- Keeps paper and plastic dust out of a gripper's guide while two fingers move through it, 150 cycles a minute.
- Datum: the cover's mouth, on the gripper's axis; x along the travel, z toward the fingertips.
- Head: a 32.5 mm round with flats 23 mm apart, top at z 12.2. Round its foot runs a groove from z 0 to 1.8, 1 mm deep. The guide's preload screw is in the front flat (-y), at x 0 and z 9.7, under the cover; its hole's mouth is 3.4 mm wide.
- Fingers: centred at x ±8.25, moving ±1.1 mm in opposite directions. Each has a groove all round, z 13.8 to 15.9, with a core of 3.4 mm (x) by 4.4 mm (y).
- Under the roof, moving too: a roller cage on each side of a finger, 2.75 mm (y) from its middle and 11.4 mm long, top at z 12.5; and a round stopper at each end of its base, 5.8 mm (x) from its middle, top at z 12.6.
- It should resist each finger with no more than about 0.4 N.
- Jaw screws sit at z 19.5, so the space there must stay free.
- Within 40 x 28 mm across. Fitted and replaced by hand; 3,000 a year.

The cover has to seal on moving fingers with hardly any force, so it grips them and flexes instead of rubbing. Silicone is soft enough for that, and stretches enough to be stripped off its mould core over the inner bead.

Round each finger the roof dips into a U-shaped fold, 1.4 mm wide and 1.5 mm deep, with 0.4 mm walls. As the finger moves 1.1 mm the fold rolls, and 0.3 mm of its gap remains on the closing side. At mid-stroke its floor is 0.6 mm above the head, but only 0.3 mm above the roller cages and 0.2 mm above the stoppers. The floor sinks as the fold narrows, by up to 0.27 mm over the cages if the wall keeps its length, so a test must show that it doesn't rub there. The force is still to be tested.

Skirt and roof are thicker, 0.75 and 0.8 mm, to hold their shape.

The bead is 0.3 mm taller than its groove and stretched by 0.25 mm a side, so it seals without a clamp. The collars' openings, 2.9 x 3.9 mm, grip the fingers with the same stretch. The collars end at z 15.8, well below the jaw screws.

CAD program (CadQuery, mm):

```python
"""Dust cover. The origin is in the mouth's plane. Sizes named _Z or _TOP are heights from the gripper's rear face, 36.8 below it."""

import math
import cadquery as cq

EDGE = 0.5
NOSE_D = 32.5
NOSE_FLATS = 23
BEAD_Z, BEAD_W, BEAD_DEPTH = 36.8, 1.8, 1  # groove for the cover's bead, which no hole breaks
PRELOAD_Z = 46.5
PRELOAD_MOUTH = 3.4
FINGER_X = 8.25
FINGER_T = 4
FINGER_W = 5
NECK_DEPTH = 0.3
COVER_WALL, COVER_TOP, COVER_ROOF, COVER_EDGE, COVER_CORNER = 0.75, 51.5, 0.8, 0.7, 1.2
BAND, BAND_H, BAND_RUN = 0.25, 1.6, 1.8  # the swell round the bead, and its run-out into the skirt
HUG, BEAD_SQUEEZE = 0.25, 0.3  # bead and collars are stretched so much a side, and the bead is so much taller than its groove
COLLAR_L, COLLAR_W, COLLAR_R, COLLAR_TOP = 6.2, 7, 1.8, 52.6
ISLAND_X, ISLAND_Y, ISLAND_END_R, ISLAND_SIDE_R = 6, 6.6, 3, 1.8  # the lozenge inside each fold, to its sharp corners
FOLD_W, FOLD_DEPTH, FOLD_WALL, FOLD_R, FOLD_RIM = 1.4, 1.5, 0.4, 0.6, 0.3
SEAM_Z, SEAM = 50.3, 0.15  # the fine ridge round the skirt, below the roof
SPOT_DEPTH = 0.25


def head_outline(grow, corner):
    """The nose's outline, grown by so much a side."""
    r, y = NOSE_D / 2 + grow, NOSE_FLATS / 2 + grow
    x = math.sqrt(r**2 - y**2)
    return (
        cq.Sketch()
        .segment((-x, -y), (x, -y))
        .arc((x, -y), (r, 0), (x, y))
        .segment((x, y), (-x, y))
        .arc((-x, y), (-r, 0), (-x, -y))
        .assemble()
        .vertices()
        .fillet(corner)
        .reset()
    )


def head_prism(grow, corner, z, height):
    """A straight block of the nose's outline, up from z."""
    return cq.Workplane(origin=(0, 0, z)).placeSketch(head_outline(grow, corner)).extrude(height)


def lozenge(grow):
    """The island round a finger, grown by so much a side."""
    k = 1 + grow * math.hypot(ISLAND_X, ISLAND_Y) / (ISLAND_X * ISLAND_Y)
    x, y = k * ISLAND_X, k * ISLAND_Y
    return (
        cq.Sketch()
        .polygon([(x, 0), (0, y), (-x, 0), (0, -y), (x, 0)])
        .vertices("<X or >X")
        .fillet(ISLAND_END_R + grow)
        .reset()
        .vertices("<Y or >Y")
        .fillet(ISLAND_SIDE_R + grow)
        .reset()
    )


def fold(wall):
    """A U-section ring down from z = 0: the fold's hollow, or with a wall its outside."""
    depth = FOLD_DEPTH + wall
    island = cq.Workplane().placeSketch(lozenge(-wall)).extrude(-depth)
    ring = cq.Workplane().placeSketch(lozenge(FOLD_W + wall)).extrude(-depth).cut(island)
    return ring.faces("<Z").edges().fillet(FOLD_R + wall)


top, bead = COVER_TOP - BEAD_Z, BEAD_W + BEAD_SQUEEZE
fingers = [(-FINGER_X, 0), (FINGER_X, 0)]

# Skirt and roof, with the band round the mouth
rows = [(0, 0), (EDGE, BAND), (BAND_H, BAND), (BAND_H + BAND_RUN, 0)]
sections = [
    head_outline(COVER_WALL + swell, COVER_CORNER + swell).moved(cq.Location(cq.Vector(0, 0, z)))
    for z, swell in rows
]
cover = cq.Workplane().placeSketch(*sections).loft(ruled=True)
cover = cover.union(head_prism(COVER_WALL, COVER_CORNER, rows[-1][0], top - rows[-1][0]))
cover = cover.faces(">Z").edges().fillet(COVER_EDGE)
cover = cover.union(head_prism(COVER_WALL + SEAM, COVER_CORNER + SEAM, SEAM_Z - BEAD_Z - SEAM, 2 * SEAM))

# The room inside, and the bead with its lead-in
cover = cover.cut(head_prism(0, COVER_CORNER - COVER_WALL, bead, top - bead - COVER_ROOF))
cover = cover.cut(head_prism(-BEAD_DEPTH - HUG, COVER_CORNER - COVER_WALL, 0, bead))
mouth = cover.faces("<Z").val().innerWires()[0]
cover = cover.newObject(mouth.Edges()).chamfer(EDGE)
spot = cq.Solid.makeCone(
    PRELOAD_MOUTH / 2,
    PRELOAD_MOUTH / 2 - SPOT_DEPTH,
    SPOT_DEPTH,
    pnt=cq.Vector(0, -NOSE_FLATS / 2 - COVER_WALL, PRELOAD_Z - BEAD_Z),
    dir=cq.Vector(0, 1, 0),
)
cover = cover.cut(cq.Workplane(obj=spot))

# A rolling fold round each finger
for x, y in fingers:
    cover = cover.union(fold(FOLD_WALL).translate((x, y, top)))
    cover = cover.cut(fold(0).translate((x, y, top)))
rims = cq.selectors.BoxSelector(
    (-NOSE_D / 2, -ISLAND_Y - FOLD_W, 0),
    (NOSE_D / 2, ISLAND_Y + FOLD_W, COVER_TOP),
    boundingbox=True,
)
cover = cover.faces(">Z").edges(rims).fillet(FOLD_RIM)

# Collars, which sit in the fingers' grooves
collars = (
    cq.Workplane(origin=(0, 0, top))
    .pushPoints(fingers)
    .rect(COLLAR_L, COLLAR_W)
    .extrude(COLLAR_TOP - COVER_TOP)
    .edges("|Z")
    .fillet(COLLAR_R)
    .faces(">Z")
    .edges()
    .fillet(FOLD_RIM)
)
necks = (
    cq.Workplane()
    .pushPoints(fingers)
    .rect(FINGER_T - 2 * (NECK_DEPTH + HUG), FINGER_W - 2 * (NECK_DEPTH + HUG))
    .extrude(2 * top)
    .edges("|Z")
    .fillet(EDGE)
)
cover = cover.union(collars).cut(necks)

result = cover
```
